The last gear of a toy's drive turns the axle of its wheel. A toy has two drives, which makes 400,000 gears a year.

- It meshes with a pinion of 9 teeth, module 0.5, 20 degrees, shifted out by 0.4 of the module, at a centre distance of 9.25 mm. The ratio is 9:28.
- Datum: the case's inner thrust face. The outer one is 3.3 mm away. The pinion's teeth reach from −0.25 to 3.15. A larger wheel on the pinion's shaft ends at −0.25, and its rim comes within 2 mm of the axle's centre.
- The steel axle has a knurled end 2 mm across, which steps up to a 2.5 mm shank with a 45 degree shoulder on the outer side.
- The case's floor lies 7.7 mm below the axle's centre.
- Torque: 13 mN m running, 27 at most. Speed: up to 280 rpm, both ways, greased once.

A small gear that is greased only once suits moulded acetal, which slides well on the case's thrust faces.

The ratio gives 28 teeth. They are shifted in by 0.4 of the module to match the pinion at the standard distance. That brings the tip radius down to 7.3 mm, 0.4 clear of the case's floor. At 27 mN m the tooth force is 27 / 7 = 3.9 N, on teeth 2 mm wide.

The hub is 5.2 mm across and 3 long, and stands out 0.5 mm on each side of the teeth. So the hub takes the thrust, the teeth touch neither wall, and about 0.3 mm of end play remains.

The bore is 1.97 mm, pressed onto the 2 mm knurl. A 90 degree countersink, 2.5 across, receives the axle's shoulder and sets how far the gear goes on.

The part in CadQuery (millimetres):

```python
"""Output gear. Its hub stands out on both sides, takes the thrust and keeps the teeth clear."""

import math
import cadquery as cq

PINCH = 0.03
AXLE_D = 2
SHANK_D = 2.5
MODULE = 0.5
SHIFT = 0.4
BACKLASH = 0.06
WHEEL_TEETH = 28
GEAR_BOSS = 0.5
OUTPUT_W = 2
HUB_D = 5.2
OUTPUT_L = OUTPUT_W + 2 * GEAR_BOSS


def tan(degrees):
    return math.tan(math.radians(degrees))


def polar(radius, degrees):
    return radius * math.cos(math.radians(degrees)), radius * math.sin(math.radians(degrees))


def gear_outline(plane, teeth):
    """Involute teeth at 20 degrees, the first on +x. Pinions are shifted out and stubbed, wheels shifted in."""
    shift = SHIFT if teeth < WHEEL_TEETH else -SHIFT
    pitch = MODULE * teeth / 2
    base = pitch * math.cos(math.radians(20))
    root = pitch + MODULE * (shift - 1.25)
    tip = pitch + MODULE * (shift + (0.8 if shift > 0 else 1))

    def involute(r):
        a = math.acos(base / r)
        return math.tan(a) - a

    def half(r):
        return math.degrees((math.pi / 2 + 2 * shift * tan(20) - BACKLASH / MODULE / 2) / teeth + involute(pitch) - involute(r))

    foot = max(base, root)
    radii = [foot + (tip - foot) * k for k in (0, 0.45, 1)]
    outline = plane.moveTo(*polar(foot, -half(foot)))
    for k in range(teeth):
        at, following = 360 * k / teeth, 360 * (k + 1) / teeth
        rising = [polar(r, at - half(r)) for r in radii]
        falling = [polar(r, at + half(r)) for r in radii[::-1]]
        outline = (
            outline.threePointArc(rising[1], rising[2])
            .lineTo(*falling[0])
            .threePointArc(falling[1], falling[2])
        )
        if root < foot:
            outline = outline.lineTo(*polar(root, at + half(foot))).lineTo(*polar(root, following - half(foot)))
        if k < teeth - 1:
            outline = outline.lineTo(*polar(foot, following - half(foot)))
    return outline.close()


hub = cq.Workplane("XY").circle(HUB_D / 2).extrude(OUTPUT_L)

result = (
    gear_outline(cq.Workplane("XY", origin=(0, 0, GEAR_BOSS)), WHEEL_TEETH)
    .extrude(OUTPUT_W)
    .union(hub)
    .faces(">Z")
    .workplane(origin=(0, 0, OUTPUT_L))
    .cskHole(AXLE_D - PINCH, SHANK_D, 90)
)
```
